House a three-jaw air gripper: 1,500 a year, 8 bar. Millimetres from base and axis, angles from jaw 1.

Plate: three M5 bolts at 60°, 180°, 300° and two Ø4 dowels at ±90°, radius 28. Switches: Ø4, radius 28, ±43°.

Piston: Ø42.85, seal 43, top at 13.5, rises 8; rod Ø13.93, in a 13.5 × 1.5 O-ring; well Ø26, floor 8.5, holding a 2 mm bumper; magnets Ø6 at radius 15.6, ±43°, 3 proud; guide pin Ø2 at radius 17.8, 180°, 10.5 proud. End cap: Ø44.9 × 4, with a 42 × 1.5 O-ring, underside 3.25, on DIN 472 ring.

Lever pins: 4 × 26, radius 13.5, height 29, square to each jaw, 645 N; levers 5 wide, reaching down to 22.5; holders 5.73 wide.

Jaw feet: 15.92 × 4.94 on height 34. Cover: on height 39, M4 screws, three at radius 14 between jaws, two per jaw 23.8 along and ±12 across. Two M5 air fittings near 180°.

The bolts and the piston set the wall. A 64 mm barrel with a 43 mm bore keeps 3.85 mm between bore and bolt holes. I cut it from a 6061-T6 extrusion that already has the switch slots, then mill, turn and hard anodise it, so rod and jaws can run on it directly.

A 24 mm boss hangs from the roof into the piston's well. It carries the rod seal in height the piston already uses, and ends at 18.5, where the bumper meets it.

A drilled hole for a lever pin would run through the bolt holes. I mill a 5.8 mm cross slot from above instead, with a round bed for the pin. The holders close it on top.

The lower 2 mm airway ends in a 44 mm relief, so the piston seal never crosses a drilled edge. Rooms 7 mm wide in the roof take the magnets, and a 2.2 mm blind hole takes the guide pin.

The model, in build123d:

```python
"""Body. Jaw 1 lies at -60° here, so angles are 60° less than the brief's."""

import math
from build123d import *

EDGE, BREAK = 0.3, 0.2  # lead-in chamfer of holes, slots and spigots; broken edges that show
POINT, SPOT_POINT = 140, 118  # of the carbide drills; of the drill that chamfers a hole where a countersink has no room
M4 = 4
M4_CORE = 3.3
M5 = 5
M5_CORE = 4.2
JAW_ANGLES = (-60, 60, 180)
BOLT_ANGLES = (0, 120, 240)
FRONT, BACK = JAW_ANGLES[0], BOLT_ANGLES[1]  # label and switches in front, air ports at the back
BODY_D, BODY_H, BASE_CHAMFER = 64, 39, 0.4
GUIDE_W, GUIDE_Z = 16, 34  # jaw slots: width and floor
BOLT_CIRCLE, BOLT_HOLE, BOLT_RECESS = 56, 5.3, 9  # for three ISO 4762 M5 screws; ISO 273 fine holes
DOWEL_D, DOWEL_DEPTH = 4, 8  # H9, for two ISO 8734 pins
DOWEL_ANGLES = (FRONT - 90, FRONT + 90)
SWITCH_D, SWITCH_MOUTH, SWITCH_R, SWITCH_SPREAD = 4.2, 3.2, 28, 43  # C-slots for 4 mm round magnetic switches
SWITCH_ANGLES = (FRONT - SWITCH_SPREAD, FRONT + SWITCH_SPREAD)
PORT_SPREAD = 15  # M5 air ports
PORTS = {"open": (BACK - PORT_SPREAD, 8.5, 7.7), "close": (BACK + PORT_SPREAD, 22, 22.5)}  # angle, height, airway's height
PORT_FACE_D, PORT_FACE_R, PORT_THREAD, PORT_DEPTH = 12, 31.4, 6, 7.3  # for M5 push-in fittings, 10 across flats
AIRWAY_D, AIRWAY_END_R = 2, 19.5  # both airways stay 1 mm or more from the piston seal's groove
BORE, ROOF_Z = 43, 22
ROD_BORE, BOSS_D, BOSS_Z = 14, 24, 18.5  # the boss carries the rod seal and dips into the piston
RELIEF_D, RELIEF_Z = 44, 8.8  # the lower airway ends in this relief, which the piston seal passes without touching
LEAD_L = 1  # unbroken lead-in from the relief to the bore
GLAND_W = 2
ROD_GLAND_DEPTH = 1.25
ROD_RING_Z = 20.3
MOUTH_D, MOUTH_LEAD = 45, 0.6  # the cap's seat; the O-ring meets a lead-in at the mouth and another past the groove
RING_GROOVE_D, RING_GROOVE_W = 47.5, 1.85  # DIN 472 groove for a 45 bore
RING_Z = 1.5  # the lip is shorter than the standard's 3.8: it bears only 1.3 kN, at 30 MPa
RING_T = 1.75
CAP_T = 4
CAP_Z, CAP_PLAY = RING_Z + RING_T, 0.2  # room to snap the ring in; air or piston keeps the cap down on it
MOUTH_Z = CAP_Z + CAP_T + CAP_PLAY
PIVOT_R = 13.5
PIVOT_Z = 29
PIN_D = 4
PIN_L = 26
POCKET_W, POCKET_Z, POCKET_END = 5.2, 23.2, 19
DIP_Z, DIP_END, DIP_CORNER = 22.4, 11, 1.6  # the pocket is deeper over the boss, where the head rolls in
SEAT_W, SEAT_END, SEAT_Z = 5.8, PIN_L / 2, PIVOT_Z - 0.6  # cross slot
BED_D = PIN_D + 0.12  # wider than the holders let the pin move, so its edges bear nothing
BED_Z = PIVOT_Z + (BED_D - PIN_D) / 2
LEG_Z = PIVOT_Z - 2.5  # floor of the round pockets that end the slot
REAM_STOCK, REAM_RUNOUT = 0.2, 0.7  # a reamed hole's drill is so much smaller and deeper
INNER_SCREW_R, OUTER_SCREW = 14, (23.8, 12)  # the outer ones along and across a jaw
SCREW_THREAD, SCREW_DRILL = 6.8, 7.9  # in the body
MAGNET_D = 6
MAGNET_T = 2
MAGNET_R = 15.6  # facing the switches, and back from the steel rim, which would give a second switching point
MAGNET_DEPTH = 1
MAGNET_ROOM_D, MAGNET_ROOM_H = MAGNET_D + 1, 2 * MAGNET_T - MAGNET_DEPTH + 0.5  # in the cylinder's roof
GUIDE_PIN_R = 17.8
GUIDE_HOLE_D, GUIDE_HOLE_DEPTH = 2.2, 10.7  # free in the body, even with the bumper squeezed
HANGING = (Align.CENTER, Align.CENTER, Align.MAX)
STANDING = (Align.CENTER, Align.CENTER, Align.MIN)
OUTWARD = (Align.MIN, Align.CENTER)


def polar(r, angle, across=0):
    """The point r out along a direction, and across to the left of it."""
    a = math.radians(angle)
    return r * math.cos(a) - across * math.sin(a), r * math.sin(a) + across * math.cos(a)


def turned(angles):
    """A place on the axis for each direction."""
    return [Rot(0, 0, angle) for angle in angles]


def cone_height(d, angle=POINT):
    return d / 2 / math.tan(math.radians(angle / 2))


SCREW_POINTS = [polar(OUTER_SCREW[0], a, side * OUTER_SCREW[1]) for a in JAW_ANGLES for side in (-1, 1)]
SCREW_POINTS += [polar(INNER_SCREW_R, a) for a in BOLT_ANGLES]
BOLT_POINTS = [polar(BOLT_CIRCLE / 2, a) for a in BOLT_ANGLES]
DOWEL_POINTS = [polar(BOLT_CIRCLE / 2, a) for a in DOWEL_ANGLES]
MAGNET_POINTS = [polar(MAGNET_R, a) for a in SWITCH_ANGLES]
GUIDE_PIN_POINT = polar(GUIDE_PIN_R, BACK)


def blind_hole(d, depth, drill_d, drill_depth, point=POINT, mouth=EDGE, sink=90):
    """A tapped or reamed hole below z = 0: its chamfer, its finished length, and the drilled end."""
    with BuildPart() as hole:
        Cone(d / 2, d / 2 + mouth, cone_height(2 * mouth, sink), align=HANGING)
        Cylinder(d / 2, depth, align=HANGING)
        Cylinder(drill_d / 2, drill_depth, align=HANGING)
        if point < 180:
            with Locations((0, 0, -drill_depth)):
                Cone(0, drill_d / 2, cone_height(drill_d, point), align=HANGING)
    return hole.part


def reamed_hole(d, depth, sink=90):
    return blind_hole(d, depth, round(d - REAM_STOCK, 1), depth + REAM_RUNOUT, sink=sink)


def switch_slots():
    with BuildSketch() as slots:
        with Locations(*turned(SWITCH_ANGLES)), Locations((SWITCH_R, 0)):
            Circle(SWITCH_D / 2)
            Rectangle(BODY_D / 2, SWITCH_MOUTH, align=OUTWARD)
    return slots.sketch


def bolt_notches(angles):
    with BuildSketch() as notches:
        with Locations(*turned(angles)), Locations((BOLT_CIRCLE / 2, 0)):
            Circle(BOLT_RECESS / 2)
            Rectangle(BOLT_RECESS, BOLT_RECESS, align=OUTWARD)
    return notches.sketch


def is_guide_edge(edge):
    """A land's edge along a jaw guide or a cross slot, as against one on the outside."""
    middle = edge @ 0.5
    return math.hypot(middle.X, middle.Y) < (BOLT_CIRCLE - BOLT_RECESS) / 2 or any(
        abs(polar(middle.X, -a, middle.Y)[1]) < GUIDE_W / 2 + EDGE and polar(middle.X, -a, middle.Y)[0] > 0 for a in JAW_ANGLES)


rod_gland_r, groove_top = ROD_BORE / 2 + ROD_GLAND_DEPTH, RING_Z + RING_GROOVE_W
with BuildPart() as body:
    # Barrel with the end cap's seat, the cylinder, the boss and the rod bore
    with BuildSketch(Plane.XZ):
        Polygon(
            (MOUTH_D / 2 + EDGE, 0), (BODY_D / 2 - BASE_CHAMFER, 0), (BODY_D / 2, BASE_CHAMFER), (BODY_D / 2, BODY_H),
            (ROD_BORE / 2, BODY_H), (ROD_BORE / 2, BOSS_Z + EDGE), (ROD_BORE / 2 + EDGE, BOSS_Z), (BOSS_D / 2, BOSS_Z),
            (BOSS_D / 2, ROOF_Z), (BORE / 2, ROOF_Z), (BORE / 2, RELIEF_Z + LEAD_L), (RELIEF_D / 2, RELIEF_Z),
            (RELIEF_D / 2, MOUTH_Z), (MOUTH_D / 2, MOUTH_Z), (MOUTH_D / 2, groove_top + MOUTH_LEAD),
            (MOUTH_D / 2 + EDGE, groove_top), (MOUTH_D / 2, groove_top), (MOUTH_D / 2, MOUTH_LEAD), align=None)
        with Locations((0, RING_Z)):
            Rectangle(RING_GROOVE_D / 2, RING_GROOVE_W, align=Align.MIN, mode=Mode.SUBTRACT)
        with Locations((0, ROD_RING_Z)):
            Rectangle(rod_gland_r, GLAND_W, align=OUTWARD, mode=Mode.SUBTRACT)
    revolve(axis=Axis.Z)
    extrude(switch_slots(), BODY_H, mode=Mode.SUBTRACT)

    # Jaw guides, bolt recesses, lever pockets and the pins' cross slots
    with BuildSketch(Plane.XY.offset(GUIDE_Z)):
        with Locations(*turned(JAW_ANGLES)):
            Rectangle(BODY_D, GUIDE_W, align=OUTWARD)
        add(bolt_notches(BOLT_ANGLES))
    extrude(amount=BODY_H, mode=Mode.SUBTRACT)
    with BuildSketch(Plane.XY.offset(POCKET_Z)):
        with Locations(*turned(JAW_ANGLES)), Locations((POCKET_END / 2, 0)):
            SlotCenterToCenter(POCKET_END, POCKET_W)
    extrude(amount=BODY_H, mode=Mode.SUBTRACT)
    with BuildSketch(Plane.XY.offset(DIP_Z)):
        with Locations(*turned(JAW_ANGLES)):
            RectangleRounded(DIP_END, POCKET_W, DIP_CORNER, align=OUTWARD)
    extrude(amount=BODY_H, mode=Mode.SUBTRACT)
    with BuildSketch(Plane.XY.offset(SEAT_Z)):
        with Locations(*turned(JAW_ANGLES)), Locations((PIVOT_R, 0)):
            SlotCenterToCenter(2 * SEAT_END, SEAT_W, rotation=90)
    extrude(amount=BODY_H, mode=Mode.SUBTRACT)
    with BuildSketch(Plane.XY.offset(LEG_Z)):  # pockets for the holders' legs
        with Locations(*turned(JAW_ANGLES)), Locations((PIVOT_R, 0)), GridLocations(0, 2 * SEAT_END, 1, 2):
            Circle(SEAT_W / 2)
    extrude(amount=SEAT_Z - LEG_Z, mode=Mode.SUBTRACT)
    with Locations(*turned(JAW_ANGLES)), Locations((PIVOT_R, 0, BED_Z)):  # the pins' round beds
        Cylinder(BED_D / 2, 2 * SEAT_END, rotation=(90, 0, 0), mode=Mode.SUBTRACT)
    chamfer(body.edges().group_by(Axis.Z)[-1].filter_by(is_guide_edge), EDGE)
    chamfer([edge for edge in body.edges().group_by(Axis.Z)[-1] if not is_guide_edge(edge)], BREAK)
    with BuildSketch(Plane.XY.offset(GUIDE_Z)):  # lead-in of the lever pockets
        with Locations(*turned(JAW_ANGLES)), Locations(((POCKET_END + ROD_BORE / 3) / 2, 0)):
            SlotCenterToCenter(POCKET_END - ROD_BORE / 3, POCKET_W + 2 * EDGE)
    extrude(amount=-2 * EDGE, taper=45, mode=Mode.SUBTRACT)

    # Holes from the top
    with Locations(Plane.XY.offset(BODY_H)), Locations(*SCREW_POINTS):
        add(blind_hole(M4, SCREW_THREAD, M4_CORE, SCREW_DRILL), mode=Mode.SUBTRACT)
    with Locations(Plane.XY.offset(GUIDE_Z)), Locations(*BOLT_POINTS):
        CounterSinkHole(BOLT_HOLE / 2, BOLT_HOLE / 2 + EDGE, GUIDE_Z, SPOT_POINT)

    # Holes from the base
    with Locations(*[Location(point, (180, 0, 0)) for point in BOLT_POINTS]):
        Cone(BOLT_HOLE / 2, BOLT_HOLE / 2 + EDGE, EDGE, align=HANGING, mode=Mode.SUBTRACT)
    with Locations(*[Location(point, (180, 0, 0)) for point in DOWEL_POINTS]):
        add(reamed_hole(DOWEL_D, DOWEL_DEPTH), mode=Mode.SUBTRACT)
    with Locations(Plane.XY.offset(ROOF_Z)), Locations(*MAGNET_POINTS):
        Cylinder(MAGNET_ROOM_D / 2, MAGNET_ROOM_H, align=STANDING, mode=Mode.SUBTRACT)
    with Locations(Location((*GUIDE_PIN_POINT, ROOF_Z), (180, 0, 0))):
        Cylinder(GUIDE_HOLE_D / 2, GUIDE_HOLE_DEPTH, align=HANGING, mode=Mode.SUBTRACT)
        Cone(0, GUIDE_HOLE_D / 2 + EDGE, cone_height(GUIDE_HOLE_D + 2 * EDGE, SPOT_POINT), align=HANGING, mode=Mode.SUBTRACT)

    # Air ports: the lower one opens the jaws, the upper one closes them
    for angle, z, airway_z in PORTS.values():
        with Locations(Plane((*polar(PORT_FACE_R, angle), z), x_dir=(0, 0, 1), z_dir=(*polar(1, angle), 0))):
            Cylinder(PORT_FACE_D / 2, BODY_D / 2 - PORT_FACE_R, align=STANDING, mode=Mode.SUBTRACT)
            add(blind_hole(M5, PORT_THREAD, M5_CORE, PORT_DEPTH, point=180), mode=Mode.SUBTRACT)
            with Locations((airway_z - z, 0)):
                Cylinder(AIRWAY_D / 2, PORT_FACE_R - AIRWAY_END_R, align=HANGING, mode=Mode.SUBTRACT)

result = body.part
```
